Design the fixed internal gear for a robot joint's slow planetary stage. z = 0 is its front face, and it is fitted from behind.

- Three planets: 18 teeth, module 1.5, 20°, on a 58.5 mm circle, from z = 0.05 to 10.95. The sun has 21 teeth.
- Each planet loads it with 2.28 kN at peak. The total is 292 N m in either direction.
- The aluminium housing has a 100 mm bore from z = -4 to 13.5, opening to 108 mm behind. It may be cut to suit, but its outside is only 108 mm up to z = 8.
- A steel ring ends at z = -0.5.
- The gear must run centred to the housing's bearing seat.
- Greased, up to 80 °C; 1,200 a year.

There is no room for screws: the teeth's roots reach 89.25 mm, and the housing's bore is 100 mm. Holes in that rim would weaken it just where the teeth bend it. So centring and torque are split.

A ground pilot of 99.97 mm, 2.2 mm long with its lead-in, centres the gear. Behind it, eight ears reach 104 mm and sit bonded in matching recesses. Each passes 292 / 0.051 / 8 = 720 N, about 45 MPa on a projected flank of 2 by 8 mm, which aluminium bears. Their front faces also stop the gear axially. The rear face is plain, for a snap ring.

That leaves an unbroken rim of at least 5 mm, more than three modules, under fully rounded roots. The 57 teeth are shortened to 0.8 module, so that their tips clear the planets' root fillets.

The gear is turned from heat-treated 42CrMo4 tube and its ears are milled. The teeth are broached right through, then nitrided, which hardly distorts them. The pilot is ground last, with the gear held by its teeth, so that it runs true to them.

The model, in build123d:

```python
"""Output ring gear."""

import functools
import math
from collections import namedtuple
from build123d import *

Stage = namedtuple("Stage", "module sun planet ring width")


def spaced(count, first=0):
    return tuple(first + 360 / count * k for k in range(count))


def polar(r, angle):
    return r * math.cos(math.radians(angle)), r * math.sin(math.radians(angle))


EDGE = 0.3
LEAD = 0.5
PILOT_SLIP = 0.03
BOND = 0.05
OUT = Stage(1.5, 21, 18, 57, 11)
PRESSURE_ANGLE = 20
BACKLASH = 0.03
RING_ADDENDUM = 0.8  # in modules; short, to clear the planets' root fillets
ring_bore = lambda s: s.module * (s.ring - 2 * RING_ADDENDUM)
OUT_RING_D = 100
OUT_PILOT_L = 3
PILOT_RELIEF_D = 99.4
PILOT_RELIEF_W = 0.8
EARS, EAR_D, EAR_TIP, EAR_ROOT, EAR_FILLET = spaced(8, 22.5), 104, 6, 8, 2.6  # half angles of an ear at its tip and root
OUT_PILOT_D = OUT_RING_D - PILOT_SLIP
OUTPUT_RING = [(OUT_PILOT_D, 0, LEAD), (OUT_PILOT_D, OUT_PILOT_L), (EAR_D + 1, OUT_PILOT_L), (EAR_D + 1, OUT.width, EDGE), (ring_bore(OUT), OUT.width, EDGE), (ring_bore(OUT), 0, EDGE)]


def corners(section):
    """The section's (radius, z) points, with its chamfers."""
    points, out = [Vector(p[0] / 2, p[1]) for p in section], []
    for k, (p, given) in enumerate(zip(points, section)):
        beside = (points[k - 1], points[(k + 1) % len(points)])
        out += [p + (q - p).normalized() * given[2] for q in beside] if len(given) > 2 else [p]
    return [(p.X, p.Y) for p in out]


def half_section(section, rounded=(), radius=0):
    with BuildSketch(Plane.XZ) as sketch:
        with BuildLine():
            Polyline(corners(section), close=True)
        make_face()
        for d, z in rounded:
            fillet(sketch.vertices().sort_by_distance((d / 2, z))[0], radius)
    return sketch.sketch


def at_depth(sketch, z):
    return sketch.moved(Location((0, 0, z)))


def ring(outside, bore):
    with BuildSketch() as sketch:
        Circle(outside / 2)
        Circle(bore / 2, mode=Mode.SUBTRACT)
    return sketch.sketch


def lobed(tip, root, angles, tip_half, root_half):
    """A circle with evenly spaced lobes that have straight flanks."""
    pitch = 360 / len(angles)
    with BuildSketch() as sketch:
        with BuildLine():
            for a in angles:
                Line(polar(root, a - root_half), polar(tip, a - tip_half))
                ThreePointArc(polar(tip, a - tip_half), polar(tip, a), polar(tip, a + tip_half))
                Line(polar(tip, a + tip_half), polar(root, a + root_half))
                ThreePointArc(polar(root, a + root_half), polar(root, a + pitch / 2), polar(root, a + pitch - root_half))
        make_face()
    return sketch.sketch


@functools.cache
def ear_outline(out=0):
    """The output ring's rim with its ears, grown by out."""
    with BuildSketch() as sketch:
        add(lobed(EAR_D / 2, OUT_RING_D / 2 - BOND, EARS, EAR_TIP, EAR_ROOT))
        fillet(sketch.vertices(), EAR_FILLET)
        if out:
            offset(amount=out)
    return sketch.sketch


def flank(s, teeth, thickness, root_r, tip_r, count=3):
    """(radius, angle from the tooth's middle) up one involute flank."""
    pitch_r, alpha = s.module * teeth / 2, math.radians(PRESSURE_ANGLE)
    base_r, involute = pitch_r * math.cos(alpha), lambda a: math.tan(a) - a
    low = max(root_r, base_r)
    radii = [low + (tip_r - low) * (k / (count - 1)) ** 1.3 for k in range(count)]
    points = [(r, math.degrees(thickness / pitch_r / 2 + involute(alpha) - involute(math.acos(base_r / r)))) for r in radii]
    return [(root_r, points[0][1])] * (root_r < base_r) + points


def toothed(teeth, side, crest=None):
    """A wheel's outline from one flank; its first tooth lies on +X. crest: the radius that a round tip reaches."""
    up, down = ([polar(r, way * half) for r, half in side] for way in (-1, 1))
    with BuildLine() as tooth:
        for points in (up, down):
            ThreePointArc(*points[-3:])
            if len(points) > 3:
                Line(*points[:2])
        ThreePointArc(up[-1], (crest, 0), down[-1]) if crest else Line(up[-1], down[-1])
        Line(down[0], polar(side[0][0], 360 / teeth - side[0][1]))
    return Face(Wire([edge.rotate(Axis.Z, a) for a in spaced(teeth) for edge in tooth.edges()]))


def ring_gaps(s):
    """The gaps between a ring's teeth, with fully rounded roots."""
    side = flank(s, s.ring, s.module * math.pi / 2 + BACKLASH, ring_bore(s) / 2 - 0.05, s.module * (s.ring / 2 + 1))
    return toothed(s.ring, side, s.module * (s.ring / 2 + 1.25))


def groove(d, z, width, lip_d):
    """The cutter of a groove to the diameter d, from z rearward."""
    with BuildPart() as cutter:
        extrude(at_depth(ring(lip_d + 1, d) if d < lip_d else ring(d, lip_d - 1), z), width)
    return cutter.part


with BuildPart() as part:
    revolve(half_section(OUTPUT_RING), Axis.Z)
    add(groove(PILOT_RELIEF_D, OUT_PILOT_L - PILOT_RELIEF_W, PILOT_RELIEF_W, OUT_PILOT_D), mode=Mode.SUBTRACT)
    with BuildSketch(Plane.XY.offset(OUT_PILOT_L)):
        Circle(EAR_D)
        add(ear_outline(), mode=Mode.SUBTRACT)
    extrude(amount=OUT.width, mode=Mode.SUBTRACT)
    extrude(ring_gaps(OUT), OUT.width, both=True, mode=Mode.SUBTRACT)

result = part.part
```
